Two upright posts at the front of a delivery robot's cabinet carry its doors, the shelves between its two levels, and the head's floor.

Heights are from the post's lower end; the axis is the post's middle.
- Floor plate at 0 and top plate at 546 mm: one M5 screw each, on the axis.
- Shelf bracket at 334: an M4 screw crosswise, from the outer side.
- Four hinge blocks on the front face, at 63.6, 296.4, 371.6 and 480.4: an M4 screw each from behind. Each block has a tongue 5.9 wide and 1.5 deep, which must keep it upright.
- Side shell: plastic bosses 5.8 across reach in from outside at 76, 266 and 466, and take 2.9 mm screws from the inner side.
- Load: a quarter of a 10 kg load at the shelf; two 0.6 kg leaves. A 100 N push on an open leaf twists the post with 31 N m.
- Room: 22 mm square.
- 6,000 a year.

Everything here meets a flat face or wants a groove, so the post is a solid 20 mm square bar of 6063-T6 with one groove and six pockets milled in it. It is sawn to 546 mm and tapped M5, 16 mm deep: two holes at the lower end, and one on the axis at the upper.

The groove in front, 6.2 wide and 1.8 deep, takes the hinge blocks' tongues, which keeps each block upright while one screw clamps it. It runs from 38 to 506 mm, past the outermost tongues at 51 and 493, because each block enters 8 mm nearer its end of the post and slides home. On the outer side pockets 6.2 wide, 10 long and 6.1 deep let the shell's bosses stand on their floors, so their screws pull against metal close to the middle. The inner side has the same pockets for the screw heads, so one post serves left and right.

The cross holes fix the heights: 4.5 mm for the shelf and hinge screws, 3.2 mm for the shell's. The groove, in turn, keeps the hinge blocks in line.

The vertical loads are small for this section; the twist is why it is solid. A standard 20 mm slotted section would need less machining and weigh 0.26 kg, where this post weighs about 0.56, but its slots leave it open. Its torsion constant is about 800 mm⁴, so a push near one hinge block would shear its 7.8 mm core at up to 0.68 x 7.8 x 31,000 / 800 = about 205 MPa, and 6063-T6 yields at 100 to 120.

The solid bar sees about 20 MPa where it is whole. Between an outer and an inner pocket two flanges 6.9 thick are left, about 3,000 mm⁴ together, and the stress rises to 31,000 x 6.9 / 3,000 = about 71 MPa, still under 100.

The lower end must hold all the twist, because the top plate stands on the post by a leg of 2 mm sheet, which yields at about 3.5 N m. One M5 screw on the axis would keep that end from turning only by friction, about 6 N m. So it has two M5 screws 11 mm apart, one ahead of the other; should they slip, each bears 2.8 kN in shear, which an M5 screw of class 8.8 carries. The floor plate's designer is asked for two 5.5 mm holes to match, in place of the one on the axis, and for one more M5 x 12 screw for each post. The upper end keeps its one screw, and the leg gives with the few degrees that the post turns. The 31 N m from a push on an open leaf is the load to try on the first assembled cabinet.

CAD program (FreeCAD, mm):

```python
"""Front post."""

import FreeCAD as App
import Part
from FreeCAD import Vector

UP = Vector(0, 0, 1)
DOWN = Vector(0, 0, -1)
AHEAD = Vector(0, 1, 0)
DOOR_Z = 251
PLATE = 3
POST = 20
POST_THREAD = 16
FOOT_PITCH = 11  # between the two screws at the lower end, which hold the twist
FLOOR_TOP = DOOR_Z + PLATE
POST_TOP = 800
SIDE_BOSS_Z, POCKET_FLOOR = (330, 520, 720), 3.9  # the side shells' bosses stand on the floor of the front posts' pockets
SLOT_WIDTH, POCKET_LENGTH = 6.2, 10  # the groove is as wide as the pockets
GROOVE_Z, GROOVE_DEPTH = (38, 506), 1.8  # from the lower end; the hinge blocks slide 8 along it as a door goes in
TIERS = (0, 1)  # lower, upper
WAIST_Z = 588
NEAR_ARM_AT = 18
FAR_ARM_AT = (284, 160)
ARM_PLATE = 6
BLOCK_LENGTH = 25
HINGE_BUSH = (8, 10, 9, 14, 1)
HINGE_PLAY = 0.1


def peg(at, along, d, length):
    """A pin, boss or hole of diameter d."""
    return Part.makeCylinder(d / 2, length, at, along)


def milled(z, way, length, floor):
    """A slot with round ends about a height, from its floor out through the face on that side."""
    middle = Vector(0, 0, z) + way * floor
    side = UP.cross(way) * (SLOT_WIDTH / 2)
    end = UP * (length / 2)
    straight = UP * ((length - SLOT_WIDTH) / 2)
    a, b = middle - straight - side, middle + straight - side
    c, d = middle + straight + side, middle - straight + side
    wire = Part.Wire([
        Part.LineSegment(a, b).toShape(),
        Part.Arc(b, middle + end, c).toShape(),
        Part.LineSegment(c, d).toShape(),
        Part.Arc(d, middle - end, a).toShape(),
    ])
    return Part.Face(wire).extrude(way * (POST / 2 - floor + 1))


def block_places(tier):
    """Middle of the near and the far hinge block, from the waist's middle."""
    reach = HINGE_PLAY + HINGE_BUSH[4] + BLOCK_LENGTH / 2
    return NEAR_ARM_AT + ARM_PLATE + reach, FAR_ARM_AT[tier] - reach


FRONT_POST_HOLES = [(WAIST_Z - FLOOR_TOP, Vector(1, 0, 0), 4.5), *[(WAIST_Z - FLOOR_TOP + (2 * tier - 1) * at, AHEAD, 4.5) for tier in TIERS for at in block_places(tier)],
                    *[(z - FLOOR_TOP, Vector(1, 0, 0), 3.2) for z in SIDE_BOSS_Z]]
length = POST_TOP - FLOOR_TOP
groove = milled(sum(GROOVE_Z) / 2, AHEAD, GROOVE_Z[1] - GROOVE_Z[0], POST / 2 - GROOVE_DEPTH)
pockets = [milled(z - FLOOR_TOP, Vector(side, 0, 0), POCKET_LENGTH, POCKET_FLOOR) for z in SIDE_BOSS_Z for side in (1, -1)]  # for bosses outside and screw heads inside

part = Part.makeBox(POST, POST, length, Vector(-POST / 2, -POST / 2, 0))
part = part.makeFillet(0.5, [e for e in part.Edges if e.Length > POST + 1])  # solid, as slots would leave it weak in twist
part = part.cut([groove, *pockets])
part = part.cut([*[peg(Vector(0, side * FOOT_PITCH / 2, 0), UP, 5, POST_THREAD) for side in (1, -1)], peg(Vector(0, 0, length), DOWN, 5, POST_THREAD)])
part = part.cut([peg(Vector(0, 0, z) - way * POST, way, d, 2 * POST) for z, way, d in FRONT_POST_HOLES])

result = part
Part.show(result)
```
